Three stationary stages compress the gas at the exhaust end of a turbomolecular pump by molecular drag. Design one that serves in all three places; 9,000 complete stages a year.

Stages stack at 7.3 mm pitch. From a stage's lower clamping plane, a smooth disc below has its top at 1.05 mm, and the next disc's underside is at 6.35 mm. Over the top stage a bladed disc, 99 mm across its blades, starts at 6.8 mm instead. The smooth discs are 94 mm wide on a 44 mm hub, and all are one piece with the rotor, so nothing can be threaded over them. They turn anticlockwise seen from above at 60,000 rpm, and their rims may tilt by 0.09 mm.

Gas arrives at the top, must go inward over the stage, down past the hub, then outward under it and round the lower disc's rim. A ring of 104.1 mm bore surrounds the stack. A spring clamps it with 700 N against an inrush of air from below, estimated at 470 N.

Because the discs cannot be taken off, each stage is split into two halves that slide in from the side. That makes 18,000 halves a year, so all are alike, fit either way up and go in any place. They are milled from 6061-T6, which cuts quickly.

A full ring has ten spiral channels on each face, 6 mm wide and 1.8 mm deep. They curve so that the turning discs drag gas inward above and outward below. Their outer ends reach 50 mm radius, 3 mm past the disc's rim, where the gas passes. The inner ends open into a 52 mm bore, which leaves 4 mm round the hub. A 1 mm web separates upper and lower channels.

The faces run 0.3 mm over the lower disc and at least 0.4 mm under the upper one, well beyond the 0.09 mm of tilt. A rim 1.9 mm wide and 7.3 mm high, held to 0.015 mm, carries the clamping: 700 / 609 = 1.1 MPa.

The part in FreeCAD (millimetres):

```python
"""Drag stator. Half a ring, the same either way up; z = 0 is at mid-height, 3.65 over the lower clamping plane. The discs drag the gas inward along the upper channels and outward along the lower ones."""

import FreeCAD as App
import Part
from FreeCAD import Vector
from math import cos, radians, sin

THROAT_R = 50.1
DRAG_H = 7.3
DRAG_BORE = 26
DISC_T = 2
GAP_OVER = 0.3
GAP_UNDER = 0.4
CHANNELS, CHANNEL_W, CHANNEL_H, CHANNEL = 10, 6, 1.8, [(47, 0), (35, 50), (22.5, 100)]  # radius and angle of three points on its arc
DRAG_RIM = (GAP_UNDER + DISC_T + GAP_OVER) / 2
NEST_R = 52


def polar(r, angle):
    return Vector(r * cos(radians(angle)), r * sin(radians(angle)), 0)


def channel_face():
    start, mid, end = [polar(*point) for point in CHANNEL]
    arc = Part.Arc(start, mid, end).toShape()
    center = arc.Curve.Center
    a, b, c = [(p - center).normalize() * (CHANNEL_W / 2) for p in (start, mid, end)]
    start_tip = start - arc.tangentAt(arc.FirstParameter) * (CHANNEL_W / 2)
    end_tip = end + arc.tangentAt(arc.LastParameter) * (CHANNEL_W / 2)
    outline = [
        Part.Arc(start + a, mid + b, end + c),
        Part.Arc(end + c, end_tip, end - c),
        Part.Arc(end - c, mid - b, start - a),
        Part.Arc(start - a, start_tip, start + a),
    ]
    return Part.Face(Part.Wire([curve.toShape() for curve in outline]))


channel = channel_face()
channel.translate(Vector(0, 0, DRAG_H / 2))
channel = channel.extrude(Vector(0, 0, -(DRAG_RIM + CHANNEL_H)))

rooms = Part.makeCylinder(THROAT_R, DRAG_RIM, Vector(0, 0, DRAG_H / 2 - DRAG_RIM))
rooms = rooms.multiFuse([
    channel.rotated(Vector(0, 0, 0), Vector(0, 0, 1), i * 360 / CHANNELS)
    for i in range(CHANNELS)
]).removeSplitter()

part = Part.makeCylinder(NEST_R, DRAG_H, Vector(0, 0, -DRAG_H / 2))
part = part.cut(Part.makeCylinder(DRAG_BORE, 2 * DRAG_H, Vector(0, 0, -DRAG_H)))
part = part.cut(rooms)
part = part.cut(rooms.rotated(Vector(0, 0, 0), Vector(1, 0, 0), 180))
half = Part.makeBox(2 * NEST_R, 4 * NEST_R, 2 * DRAG_H, Vector(0, -2 * NEST_R, -DRAG_H))
part = part.common(half).removeSplitter()

result = part
Part.show(result)
```
